The rod that carries the five midfield figures of a table football game. A player slides and spins it from one end.

Measured from the middle of the row, with the row centred:
- Figures at 0, ±105 and ±210 mm, all facing one way, each fixed by an M3 screw across the rod.
- Bearings of 13.1 mm bore in both side walls. Inner ends at ±290.5 mm, outer ends at ±309 mm.
- Stroke ±48 mm.
- The handle grips the last 84 mm at one end, and keeps at least 60 mm of finger room to the bearing when pushed in. A cap grips the last 19 mm at the other end, and stays at least 20 mm outside its bearing. Both are pushed on, with bores of 11.9 mm.
- A hand bears down on the handle with 100 N at full reach.

40,000 a year, handled daily.

Bearing and grip bores point to one stock size, half-inch tube of 12.7 mm. I take cold-drawn C45 with a 2 mm wall, chromed against sweat and wear.

Finger room, stroke and grips set the length: 502 mm from the middle to the handle's end and 398 mm to the cap's, 900 mm in all. That leaves 61 mm beside the handle and 22 mm beside the cap at the ends of the stroke.

Pulled out, the handle's middle is about 220 mm from the bearing, so 100 N gives 22 N·m there. The weak point is the first screw hole, 33 mm inside: 20.7 N·m on about 103 mm³ is 200 MPa, well under the steel's yield of around 500. Solid bar would nearly double the 475 g that a player has to throw about.

Five 3.2 mm holes are drilled in one plane, so the figures line up. Both ends have a 0.8 mm chamfer that starts them into the tight grips.

CAD program (CadQuery, mm):

```python
"""Five-place rod."""

import cadquery as cq

WIDTH = 610
BOARD = 12
INSIDE = WIDTH - 2 * BOARD
ROD_D = 12.7
ROD_WALL, ROD_HOLE, ROD_CHAMFER = 2, 3.2, 0.8
SPACING = {2: 256, 3: 172, 5: 105}
HANDLE_CLEAR, CAP_CLEAR = 65, 26
FLANGE_T = 2.5
HUB_L = 30
BUMPER_L = 15
THRUST_T = 2.5
HANDLE_BORE_L = 84
CAP_BORE_L = 19


def stations(places):
    return [(k - (places - 1) / 2) * SPACING[places] for k in range(places)]


def row_end(places):
    return stations(places)[-1] + HUB_L / 2


def reach(places):
    """Half the stroke: until a bumper meets the bearing."""
    return INSIDE / 2 - FLANGE_T - THRUST_T - BUMPER_L - row_end(places)


def rod_ends(places):
    out = WIDTH / 2 + reach(places)
    return -out - HANDLE_CLEAR - HANDLE_BORE_L, out + CAP_CLEAR + CAP_BORE_L


places = 5

start, end = rod_ends(places)
rod = (
    cq.Workplane("ZX", origin=(0, start, 0))
    .circle(ROD_D / 2)
    .circle(ROD_D / 2 - ROD_WALL)
    .extrude(end - start)
    .edges("%CIRCLE")
    .edges(cq.selectors.RadiusNthSelector(-1))
    .chamfer(ROD_CHAMFER)
)
holes = (
    cq.Workplane("YZ")
    .pushPoints([(y, 0) for y in stations(places)])
    .circle(ROD_HOLE / 2)
    .extrude(ROD_D, both=True)
)

result = rod.cut(holes)
```
